We need one cover for three bearing housings on a robot arm, 900 a year in all. It keeps dust out and grease in. Heights are from the housing's outer face, which is 72 mm across round a 47 mm bore (46.96 at the tightest).

On the two wrist housings the cover also holds the bearing. A shim, 37 to 47 mm across, lies on the outer ring with its top 2 mm below the face, and the cover must press on it. In a crash the bearing pushes outward with about 1.5 kN. On the third housing the bearing's cage, 42 mm across, starts 5 mm down and must not be touched; a 32 mm nut stands 6.6 mm above the face and a 20 mm shaft end 8.5 mm.

The third housing sets the inside and the wrist sets the spigot. A 40 mm room, 11 mm high above the face, clears the nut by 4 mm all round and the shaft end by 2.5 mm in height. The spigot is 46.92 mm across and 2 mm long. It just meets the shim in the wrist, and stays 3 mm clear of the cage in the third housing, so one part serves all three.

It is turned from 6061 bar, 72 mm across to match the housings and 14 mm high, which leaves a 3 mm roof. Four M3 screws sit on a 62 mm circle, in the metal between bore and rim. At 1.5 kN each carries 375 N, or about 75 MPa. Their heads are sunk 4 mm, so nothing stands out to catch a cable.

The part in FreeCAD (millimetres):

```python
"""Pivot cap."""

import FreeCAD as App
import Part
from FreeCAD import Vector
from math import cos, radians, sin

CLEAR = {3: 3.4, 4: 4.5, 5: 5.5, 6: 6.6, 8: 9, 10: 11, 12: 13.5, 16: 18}  # ISO 273
LEAD, PLAY = 0.5, 0.04  # lead-in chamfer; what the spigot is smaller than the tightest bore


def polar(r, angle, about=(0, 0)):
    return about[0] + r * cos(radians(angle)), about[1] + r * sin(radians(angle))


def ring(pcd, count, start=0, about=(0, 0)):
    return [polar(pcd / 2, start + 360 * k / count, about) for k in range(count)]


TAPER_D = 47
CUP_SEAT = TAPER_D - 0.04
EAR_D = 72
CAP_HEIGHT, CAP_SPIGOT, CAP_PCD, CAP_ROOM, CAP_GRIP = 14, 2, 62, (40, 11), 10
CAP_HOLES = {  # spots, diameter, depth from the top
    "screws": (ring(CAP_PCD, 4, 45), CLEAR[3], CAP_HEIGHT + 0.5),
    "heads": (ring(CAP_PCD, 4, 45), 6, CAP_HEIGHT - CAP_GRIP),
}


def turned(profile):
    """Revolves a profile of (diameter, z) about z."""
    points = [Vector(d / 2, 0, z) for d, z in profile]
    face = Part.Face(Part.makePolygon(points + points[:1]))
    return face.revolve(Vector(0, 0, 0), Vector(0, 0, 1), 360)


def drill(part, *sets):
    for spots, d, depth in sets:
        part = part.cut([Part.makeCylinder(d / 2, depth, Vector(x, y, CAP_HEIGHT), Vector(0, 0, -1)) for x, y in spots])
    return part


def bar(d, z0, z1, edge=LEAD, bore=0):
    """Profile of a plain round with chamfered ends."""
    return [(bore, z0), (d - 2 * edge, z0), (d, z0 + edge), (d, z1 - edge), (d - 2 * edge, z1), (bore, z1)]


def make_pivot_cap():
    (room, depth), spigot = CAP_ROOM, CUP_SEAT - PLAY
    cap = turned([(0, depth), (room, depth), (room, -CAP_SPIGOT), (spigot - 1, -CAP_SPIGOT), (spigot, LEAD - CAP_SPIGOT), (spigot, 0),
                  *bar(EAR_D, 0, CAP_HEIGHT)[1:]])
    return drill(cap, *CAP_HOLES.values())


result = make_pivot_cap()
Part.show(result)
```
